Forty of these carry the heat of a 150 W power module into ducted air, so each sheds about 3.75 W. We need 40,000 a year.

What it meets, measured from the floor of its groove:
- An aluminium bar holds it at the middle of its length, in a groove 5.5 mm deep, 3.8 mm wide and 34 mm long. Once it is in, a tool presses the groove walls inwards over the middle 30 mm. They must grip it against pulling and sliding.
- The next fin is 10 mm away on either side. Leave 6 mm free between them for the tool and the air.

What it must do:
- Keep its root within 20 K of the air, which flows along its length at 2 m/s.
- Reach no more than 90 mm from the groove floor, and be no longer than 102 mm. The module's live 400 V bars pass its end, 56.5 mm from the middle of its length, and need 5.5 mm of clearance.
- Weigh 55 g at most.

One constant section and 4 km of it a year make this an extrusion, in 6063-T6, sawn to 100 mm.

The foot is 3.5 mm thick, so it enters the groove with 0.15 mm a side, led by 0.4 mm corners. Above it the neck narrows to 3.2 mm. The pressed walls close over that shoulder and stop the fin pulling out, while four flutes 0.1 mm deep on each face add bite.

The blade reaches 81.5 mm. Its section thins from 2.4 to 1.5 mm, because less heat is left to carry near the tip; the fin weighs about 45 g. Two plain faces of 76 x 100 mm, 85% effective at an assumed 18 W/m²K, need 3.75 / (18 x 0.0152 x 0.85) = 16 K if heat enters along the whole root. It enters only along the 30 mm where the walls are pressed onto it, and spreading it through a wall of about 2.3 mm at 200 W/mK takes another 3.75 x ln(1 / sin(90° x 30/100)) / (π x 200 x 0.0023) = 2.0 K. That makes about 18 K, within the 20 K. Ridges at 2.25 mm pitch add about 14% of surface as margin. Those on one face lie over the valleys of the other, which keeps the wall even for the die. About 7 mm stays open between blades.

The part in FreeCAD (millimetres):

```python
"""Fin. Extruded blade. The ridges of one face lie over the valleys of the other, as in a wave."""

import math

import FreeCAD as App
import Part
from FreeCAD import Vector

FIN_L = 100  # along the ridges
FIN_REACH = 81.5
ROOT_L = 5.5  # foot, shoulder and neck: what stands in the groove
FOOT_L, FOOT_T, FOOT_R = 3.7, 3.5, 0.4
SHOULDER_L = 0.3
NECK_T = 3.2
TIP_T = 1.5
RIDGE_COUNT, RIDGE_PITCH = 33, 2.25
RIDGE_H, RIDGE_R = 0.8, 0.5  # height to the sharp corners, and their rounding
FLUTE_COUNT, FLUTE_PITCH = 4, 0.7  # fine grooves on the foot
FLUTE_R, FLUTE_DEPTH = 0.4, 0.1


def root_flank(side):
    """Corners of the root's upper (1) or lower (-1) flank, from the foot to the neck."""
    return [(0, side * FOOT_T / 2), (FOOT_L, side * FOOT_T / 2), (FOOT_L + SHOULDER_L, side * NECK_T / 2)]


def blade_face(side, lag):
    """Crests and valleys of one face of the tapering blade, starting lag half pitches after the root."""
    steps = 2 * RIDGE_COUNT
    taper = (NECK_T - TIP_T - RIDGE_H) / 2 / steps
    wave = [(ROOT_L + (i + lag) * RIDGE_PITCH / 2, side * (NECK_T / 2 - i * taper - i % 2 * RIDGE_H))
            for i in range(steps + 1 - lag)]
    return wave + [(FIN_REACH, side * TIP_T / 2)]


def corner_radius(x):
    """Rounding of the section's corners at x; the shoulder stays sharp."""
    if x >= ROOT_L:
        return RIDGE_R
    return FOOT_R if x == 0 else 0


def rounded_wire(points):
    """Closed outline through the points, with its corners rounded."""
    corners = []
    for i, p in enumerate(points):
        r = corner_radius(p.x)
        if r == 0:
            corners.append((p, p, p))
            continue
        back = (points[i - 1] - p).normalize()
        ahead = (points[(i + 1) % len(points)] - p).normalize()
        half = back.getAngle(ahead) / 2
        reach = r / math.tan(half)
        middle = p + (back + ahead).normalize() * (r / math.sin(half) - r)
        corners.append((p + back * reach, middle, p + ahead * reach))

    edges = []
    for i, (start, middle, end) in enumerate(corners):
        edges.append(Part.LineSegment(corners[i - 1][2], start).toShape())
        if corner_radius(points[i].x) > 0:
            edges.append(Part.Arc(start, middle, end).toShape())
    return Part.Wire(edges)


upper = root_flank(1) + blade_face(1, lag=0)
lower = root_flank(-1) + blade_face(-1, lag=1)
section = rounded_wire([Vector(x, -FIN_L / 2, z) for x, z in lower + upper[::-1]])
fin = Part.Face(section).extrude(Vector(0, FIN_L, 0))

flutes = []
for side in (-1, 1):
    for i in range(FLUTE_COUNT):
        x = (FOOT_R + FOOT_L) / 2 + (i - (FLUTE_COUNT - 1) / 2) * FLUTE_PITCH
        z = side * (FOOT_T / 2 + FLUTE_R - FLUTE_DEPTH)
        flutes.append(Part.makeCylinder(FLUTE_R, FIN_L, Vector(x, -FIN_L / 2, z), Vector(0, 1, 0)))

result = fin.cut(flutes)
Part.show(result)
```
